Two rubber-covered rollers in a film laminator are each a steel tube on a through shaft, joined at both ends by a collar; that makes 8,000 collars a year. Measured inward from the collar's outer end, which runs against a bronze bush flange 28 mm across, the tube (32 mm outside, 28 mm bore) begins at 14.5 mm, the shaft is 15.95 mm in diameter, and a lifting cam 6 mm thick with a 20 mm bore must turn freely on the first 6 mm. Each collar carries up to 140 N across the shaft, and the one at the driven end nearly all of the roller's 7.6 N m of drive torque, since the shaft twists far more easily than the tube. They work indoors at room warmth, and the shaft must come out again for service.

The tube has to run true on its shaft, so the bore and every outside diameter are turned in one chucking from free-cutting steel, the bore reamed to 16 mm. Zinc plating is enough indoors.

A spigot 28.06 mm across and 15.5 mm long is pressed into the tube for good. A 31 mm flange stops it at the tube's end and stays inside the tube's outline. Outside the flange a 19.8 mm neck, 6.2 mm long, gives the cam its seat with 0.1 mm of play all round, and its end face takes the thrust on the bush.

The shaft must come out, so it is held by a set screw. The flange is 8.3 mm thick to take a radial M5 thread, 7.5 mm long, and a 5 mm screw sinks below the surface. At the shaft's surface the screw at the driven end must hold up to 7.6 N m / 0.008 m = 950 N. Tightened to 4 N m, it presses with about 4 N m / (0.2 x 0.005 m) = 4,000 N, and friction of 0.15 under the screw and on the far side of the bore holds 2 x 0.15 x 4,000 N = 1,200 N, which is enough.

The model, in CadQuery:

```python
"""Pull collar."""

import cadquery as cq

INNER = 364
PULL_CORE = (32, 2, 690)
BUSH_BORE = 16
BUSH_T = 3
THRUST = INNER - BUSH_T - 1.5  # from the roller's middle to the collar's outer end, with 1.5 of end play at each end
SET_Z = -10.5
COLLAR_SEAT = PULL_CORE[2] / 2 - THRUST
COLLAR = [(9.5, 0), (9.9, -0.4), (9.9, -6.2), (15.5, -6.2), (15.5, COLLAR_SEAT), (14.03, COLLAR_SEAT), (14.03, -29.4), (13.43, -30)]


def turned(profile, bore=0):
    return (
        cq.Workplane("XZ")
        .polyline([(bore / 2, profile[0][1]), (bore / 2, profile[-1][1]), *profile[::-1]])
        .close()
        .revolve(360, (0, 0, 0), (0, 1, 0))
    )


set_hole = cq.Workplane("YZ", origin=(0, 0, SET_Z)).circle(2.5).extrude(PULL_CORE[0])
collar = turned(COLLAR, BUSH_BORE).cut(set_hole)

result = collar
```
